Each of a pump's four liquid valves, 3,200 a year, is opened by a small air piston that needs a cylinder. With the valve body's face as z = 0, the piston's 6 mm stem carries an O-ring at z 0.8, its head for an 18 mm bore moves 0.3 mm between z 3.5 and 7.8, and a cap closes the cylinder at z 10.5, all held by four M3 screws at x ±10, y ±7.5. Below the face, in a 20 mm bore, two disc springs of 18 x 9.2 mm must be centred and pressed down to z -3.1 with 385 N; air at up to 0.5 MPa comes from the side through an M3 fitting, solvent from a torn diaphragm underneath must escape sideways, and the screws' torque must not change the load on the springs.

Cylinder, stem guide, spring seat and air port all belong in one piece, and 3,200 a year pays for a mould. PPS with 40% glass resists solvent and stays stiff. Hoop stress at 0.5 MPa is only 0.5 x 9/2.2 = 2 MPa.

Four lobes seat solidly on the valve body and take the screws' torque. A spigot 3.1 mm long then sets the springs' height by itself.

A central tube of 8.9 mm diameter reaches through both springs and centres them. Its 6 mm bore guides the stem over 7.2 mm. Bore and guide are finished by machining, because draft would spoil the seals' squeeze; both have 30° lead-ins for the O-rings.

A side boss takes a threaded insert, and a 1 mm hole leads the air under the piston. It is too wide to slow it: the stroke's 226 x 0.3 = 68 mm³ pass in under a millisecond. A needle valve in the air line, set like a hole of 0.17 mm, does that. Below the hole a 3 mm wide slot drains the space round the central tube. A slide in the mould forms both.

The part in CadQuery (millimetres):

```python
"""Valve housing. Moulded air cylinder. Its spigot presses the two disc springs that its guide tube centres.
A torn diaphragm drains by the breather beside the pilot port, which on every valve opens over the pump's drip tray.
Here z = 0 is the back of the diaphragm's rim, 7.5 below the valve body's face"""

import math
import cadquery as cq

CLEAR_M3 = 3.4
DRAFT = 0.6  # of the mouldings
LEAN = math.tan(math.radians(DRAFT))
BACKING_T = 7
STEM_D = 6
RIM_SPRING = 18, 9.2, 0.7, 0.95  # 1.2 free. 385 N on a valve's rim, 7 MPa, with 0.5 of travel each way
VALVE_SCREW_X, VALVE_SCREW_Y = 10, 7.5
VALVE_SINK = 0.5
BODY_FACE = VALVE_SINK + BACKING_T
LOBE_Z = BODY_FACE  # the lobes seat on it, so that the screws' torque doesn't reach the diaphragm's rim
SPIGOT_D, SPIGOT_BORE, SPIGOT_PLAY = 20, 16.4, 0.08
RING_T = 2.5
SPIGOT_Z = RING_T + 2 * RIM_SPRING[-1]
CYLINDER_D, CYLINDER_Z, CYLINDER_WALL = 18, 10.5, 2.2
LOBE_D, LOBE_ROOT, HOLLOW_ROOT, RIB_ROOT = 7.6, 1.2, 0.8, 0.5
LEAD_IN, LEAD_ANGLE = 0.4, 30  # for the O-rings
GUIDE_TUBE_R, GUIDE_TUBE_Z, BREATHER_Z, BREATHER_W = 4.45, 2.6, 9, 3
PILOT_X, PILOT_Z, PILOT_BOSS_W, PILOT_BOSS_H = 16, 12.4, 10, 8.4
ORIFICE_D, ORIFICE_Z = 1, 11.2  # leads the air under the piston; a needle valve in the air line sets its speed
INSERT_D, INSERT_LENGTH = 4, 4
CAP_Z = 18
VALVE_SCREWS = [(x, y) for x in (-VALVE_SCREW_X, VALVE_SCREW_X) for y in (-VALVE_SCREW_Y, VALVE_SCREW_Y)]
VALVE_DIAGONAL = 2 * math.hypot(VALVE_SCREW_X, VALVE_SCREW_Y)
LOBE_ANGLE = math.degrees(math.atan2(VALVE_SCREW_Y, VALVE_SCREW_X))


def block(xs, ys, zs):
    """A box between two values on each axis."""
    size = [b - a for a, b in (xs, ys, zs)]
    return cq.Workplane("XY").box(*size, centered=False).translate((xs[0], ys[0], zs[0]))


def lobed_outline(z):
    """The outline of a valve's housing and cap: the cylinder's wall, with a lobe for each screw."""
    wall, lobe, reach = CYLINDER_D / 2 + CYLINDER_WALL, LOBE_D / 2, VALVE_DIAGONAL / 2
    # the centre of a root's fillet, along and across the lobe, and where the fillet meets the wall
    across = lobe + LOBE_ROOT
    along = math.sqrt((wall + LOBE_ROOT) ** 2 - across**2)
    wall_along, wall_across = (v * wall / (wall + LOBE_ROOT) for v in (along, across))

    def point(turn, u, v):
        """A point u along and v across the lobe at an angle."""
        c, s = math.cos(math.radians(turn)), math.sin(math.radians(turn))
        return u * c - v * s, u * s + v * c

    outline = cq.Workplane("XY", origin=(0, 0, z)).moveTo(*point(-LOBE_ANGLE, wall_along, wall_across))
    for turn in (LOBE_ANGLE, 180 - LOBE_ANGLE, 180 + LOBE_ANGLE, -LOBE_ANGLE):
        outline = (
            outline.radiusArc(point(turn, wall_along, -wall_across), -wall)
            .radiusArc(point(turn, along, -lobe), LOBE_ROOT)
            .lineTo(*point(turn, reach, -lobe))
            .threePointArc(point(turn, reach + lobe, 0), point(turn, reach, lobe))
            .lineTo(*point(turn, along, lobe))
            .radiusArc(point(turn, wall_along, wall_across), LOBE_ROOT)
        )
    return outline.close()


spigot, hollow, stem, bore = SPIGOT_D / 2 - SPIGOT_PLAY, SPIGOT_BORE / 2, STEM_D / 2, CYLINDER_D / 2
height, lead = CAP_Z - LOBE_Z, LEAD_IN / math.tan(math.radians(LEAD_ANGLE))
guide = (hollow + GUIDE_TUBE_R) / 2

# the lobed cylinder and the pilot boss, with a fillet where they meet
boss = (
    cq.Workplane("XY", origin=(PILOT_X, 0, LOBE_Z))
    .rect(2 * PILOT_X, PILOT_BOSS_W)
    .extrude(PILOT_BOSS_H, taper=DRAFT)
)
part = (
    lobed_outline(LOBE_Z)
    .extrude(height, taper=DRAFT)
    .union(boss)
    .edges(
        cq.selectors.BoxSelector(
            (bore, -PILOT_BOSS_W / 2, LOBE_Z + 1),
            (PILOT_X, PILOT_BOSS_W / 2, LOBE_Z + PILOT_BOSS_H + 0.1),
        )
    )
    .fillet(RIB_ROOT)
    .cut(block((PILOT_X, 3 * PILOT_X), (-PILOT_BOSS_W, PILOT_BOSS_W), (0, 2 * CAP_Z)))
)

# the spigot, and the core that becomes the guide tube
part = part.union(
    cq.Workplane("XZ")
    .polyline([
        (0, 0), (guide, 0), (guide, SPIGOT_Z), (spigot - LEAN * (LOBE_Z - SPIGOT_Z), SPIGOT_Z),
        (spigot, LOBE_Z), (0, LOBE_Z),
    ])
    .close()
    .revolve(360, (0, 0, 0), (0, 1, 0))
)

inside = (
    cq.Workplane("XZ")
    .polyline([
        (0, 0), (hollow, 0), (hollow - LEAN * BREATHER_Z, BREATHER_Z), (GUIDE_TUBE_R + LEAN * BREATHER_Z, BREATHER_Z),
        (GUIDE_TUBE_R, GUIDE_TUBE_Z), (stem, GUIDE_TUBE_Z), (stem, CYLINDER_Z - lead), (stem + LEAD_IN, CYLINDER_Z),
        (bore, CYLINDER_Z), (bore, CAP_Z - lead), (bore + LEAD_IN, CAP_Z), (0, CAP_Z),
    ])
    .close()
    .revolve(360, (0, 0, 0), (0, 1, 0))
    .edges(cq.selectors.BoxSelector((-bore, -bore, BREATHER_Z - 0.1), (bore, bore, BREATHER_Z + 0.1)))
    .fillet(HOLLOW_ROOT)
)
part = part.cut(inside)

# screw holes, pilot port, orifice and breather
part = (
    part.cut(
        cq.Workplane("XY", origin=(0, 0, LOBE_Z))
        .pushPoints(VALVE_SCREWS)
        .circle(CLEAR_M3 / 2 + LEAN * height)
        .extrude(height, taper=DRAFT)
    )
    .cut(cq.Workplane("YZ", origin=(PILOT_X, 0, PILOT_Z)).circle(INSERT_D / 2).extrude(-(INSERT_LENGTH + 1)))
    .cut(cq.Workplane("YZ", origin=(PILOT_X, 0, ORIFICE_Z)).circle(ORIFICE_D / 2).extrude(-(PILOT_X - stem)))
    .cut(block((guide, PILOT_X), (-BREATHER_W / 2, BREATHER_W / 2), (LOBE_Z, BREATHER_Z)))
)

result = part
```
